Round the ribbed field of an electrolyser plate, 102 mm across and 0.8 mm high, a ring must centre a 0.5 mm screen and a 0.3 mm anode, both 113 mm in diameter, which lie on the ribs. It also backs the anode's rim where an O-ring, 105 mm inside and 108 mm outside, presses a membrane on it against 10 bar. The ring lies in a nest 120.6 mm across, with keyways 10.6 and 6.6 mm wide that reach x = 62.8 and −62.8 at y = 10; potassium hydroxide at up to 80 °C must cross it from a header below, at 59.5 to 65 mm radius, into upright channels centred at x = ±3, ±9 and so on to ±45 mm, and leave the same way above. Make 6,900 a year.

Height comes first: 0.8 mm of rib, 0.5 of screen and 0.3 of anode make the ring 1.6 mm thick, flush with the anode. A pocket of 113.4 mm centres both discs. The bore is 104 mm, so the shelf under them begins inside the O-ring's 105 mm and backs the rim where it is pressed.

Liquid passes through notches as high as the shelf, twelve below and twelve above, in line with the middle channels. From the middle outward they are 3, 3, 2, 2, 1.5 and 1.5 mm wide, because the outer channels are shorter and need less. The last two channels on each side fill through the 1 mm gap round the ribs. The notches divide the shelf into teeth, which the outer rim ties together, and the screen bridges the gaps.

Two lugs, 10 and 6 mm wide, fit the keyways in one position only. PPS with 40% glass stands the hot alkali and creeps little, and 6,900 a year justify a mould.

The part in build123d (millimetres):

```python
"""Anode ring. Membrane face above; the lower face lies on the plate, notched in line with its channels."""

import math
from build123d import *

ANODE_D, ANODE_T = 113, 0.3
MEMBRANE_D = 120
SCREEN_T = 0.5  # half-hard perforated nickel: it bridges the channels and the notches
PLAY = 0.4  # on the diameter, round the screen and the anode
RIB_PITCH = 6
RIB_H = 0.8
RING_D = MEMBRANE_D
RING_BORE = 104  # its shelf fills the room between screen and plate, and so backs the anode's rim
RING_POCKET_H = ANODE_T + SCREEN_T
RING_T = RING_POCKET_H + RIB_H
NOTCH_WS = (3, 3, 2, 2, 1.5, 1.5)  # from the middle channel outward: each channel gets liquid by its length
LUG_WS = (10, 6)  # unequal and above the middle, so the ring goes in one way only
LUG_X, LUG_Y = 62.5, 10
LUG_R = 1
HEADER_OD = 130


def ring_outline(play=0):
    """The anode ring with its two lugs; with play, its nest in the frame."""
    with BuildSketch() as outline:
        Circle(RING_D / 2 + play)
        for side, width in zip((1, -1), LUG_WS):
            with Locations((side * LUG_X / 2, LUG_Y)):
                RectangleRounded(LUG_X + 2 * play, width + 2 * play, LUG_R + play)
        roots = [v for v in outline.edges().filter_by(GeomType.LINE).vertices() if math.isclose(math.hypot(v.X, v.Y), RING_D / 2 + play, abs_tol=0.01)]
        fillet(roots, LUG_R - play)
    return outline.sketch


def ring_blank():
    """The anode ring before its notches, with the anode's pocket in its upper face."""
    outline = ring_outline()
    with BuildPart() as ring:
        extrude(outline, amount=RING_T)
        with Locations((0, 0, RING_T)):
            CounterBoreHole(RING_BORE / 2, (ANODE_D + PLAY) / 2, RING_POCKET_H)
    return ring.part


blank = ring_blank()
with BuildPart() as ring:
    add(blank)
    with BuildSketch():
        for k, width in enumerate(NOTCH_WS):
            with GridLocations((2 * k + 1) * RIB_PITCH, 0, 2, 1):
                Rectangle(width, HEADER_OD)
    extrude(amount=RIB_H, mode=Mode.SUBTRACT)

result = ring.part
```
